Background: a robot's work table runs along a 136 mm wide profiled bed under a fixed cover. This part closes the bed's rear end and takes the forces there. x runs from the bed's middle, z from its underside; y = 0 is the bed's end, outward positive.

- M4 threads in the bed's end, 12 mm deep, at (x, z) = (−7, 23), (63, 38), (32, 23), (63, 5).
- The cover's underside is at z 60.8. M4 screws hold it at x ±62.5, y 5, and it ends at y 14.
- A rubber buffer, 17 mm across with a 6 mm long M4 stud, faces into the bed at (51, 22). It stops 7 J in 7 mm.
- The belt's idler slider has an M4 thread at (−41.4, 5.5). It must be pulled towards this part with 300 N, adjustable from outside.
- 400 a year.

Three jobs meet here: carrying the cover, stopping the table and tensioning the belt. One plain block of 6061, 136 × 60.8 × 12 mm, does them all and is milled with few setups.

The buffer absorbs 7 J in 7 mm, so it pushes with 1,000 N on average and perhaps twice that at its peak. Three of the four screws stand round it and share that, so none sees more than about 800 N, well below an M4's preload. Their heads sink 6.5 mm and leave 5.5 mm of metal to clamp. The buffer's thread goes right through.

The draw screw passes a 4.5 mm hole in line with the slider's thread. Its head sinks 4.5 mm, turns from outside and bears on 7.5 mm of metal. The ring under the head is about 23 mm², so 300 N presses with 13 MPa, which aluminium takes without a washer.

Two M4 threads, 9 mm deep, in the top edge hold the cover.

The part in CadQuery (millimetres):

```python
"""Rear end block."""

import cadquery as cq

PITCH = {3: 0.5, 4: 0.7, 5: 0.8, 6: 1, 8: 1.25}
CLEAR = {3: 3.4, 4: 4.5, 5: 5.5, 6: 6.6, 8: 9}
SEAT_D = {3: 6, 4: 7.5, 5: 9, 6: 11}
PULLEY_D = 14.5
IDLER_D = 18.3
SLIDER_T = 11
DRAW_Y = 8.5
BED_W = 136
BED_L = 641
COVER_Z = 62
COVER_T = 1.2
COVER_SCREWS = [(x, y) for y in (-5, 646) for x in (-62.5, 62.5)]
REAR_BLOCK_T = 12
BED_DECK_Z = 11
END_PORTS, X_BUFFER_AT = [(-7, 23), (63, 38), (32, 23), (63, 5)], (51, 22)  # three of the screws stand round the buffer
X_BELT_X = -31

COVER_SEAT_Z = COVER_Z - COVER_T
IDLER_SHIFT = (IDLER_D - PULLEY_D) / 2  # keeps the clamped run parallel to the guide
X_IDLER_X = X_BELT_X - IDLER_SHIFT


def tapped(m, depth):
    """A blind tapped hole's solid, with its mouth at the origin and a drill's point below."""
    drill_r = round((m - PITCH[m]) * 10 + 0.01) / 20
    drill_depth = depth + 2 * PITCH[m]
    return (
        cq.Workplane("XZ")
        .polyline([
            (0, 0),
            (m / 2, 0),
            (m / 2, -depth),
            (drill_r, -depth),
            (drill_r, -drill_depth),
            (0, -drill_depth - 0.6 * drill_r),
        ])
        .close()
        .revolve(360, (0, 0, 0), (0, 1, 0))
    )


# Closes the bed, and carries the cover and a buffer; y = 0 lies on the bed's end.
block = cq.Workplane("XY").box(BED_W, REAR_BLOCK_T, COVER_SEAT_Z, centered=(True, False, False))

# The outer face's local axes are (z, x).
block = (
    block.copyWorkplane(cq.Workplane("ZX", origin=(0, REAR_BLOCK_T, 0)))
    .pushPoints([(z, x) for x, z in END_PORTS])
    .cboreHole(CLEAR[4], SEAT_D[4], REAR_BLOCK_T - 5.5)
)
block = (
    block.copyWorkplane(cq.Workplane("ZX", origin=(0, REAR_BLOCK_T, 0)))
    .pushPoints([(X_BUFFER_AT[1], X_BUFFER_AT[0])])
    .hole(4)
)
block = (
    block.copyWorkplane(cq.Workplane("ZX", origin=(0, REAR_BLOCK_T, 0)))
    .pushPoints([(BED_DECK_Z - SLIDER_T / 2, X_IDLER_X - DRAW_Y)])
    .cboreHole(CLEAR[4], SEAT_D[4], 4.5)
)

for x, y in COVER_SCREWS[2:]:
    block = block.cut(tapped(4, 9).translate((x, y - BED_L, COVER_SEAT_Z)))

result = block
```
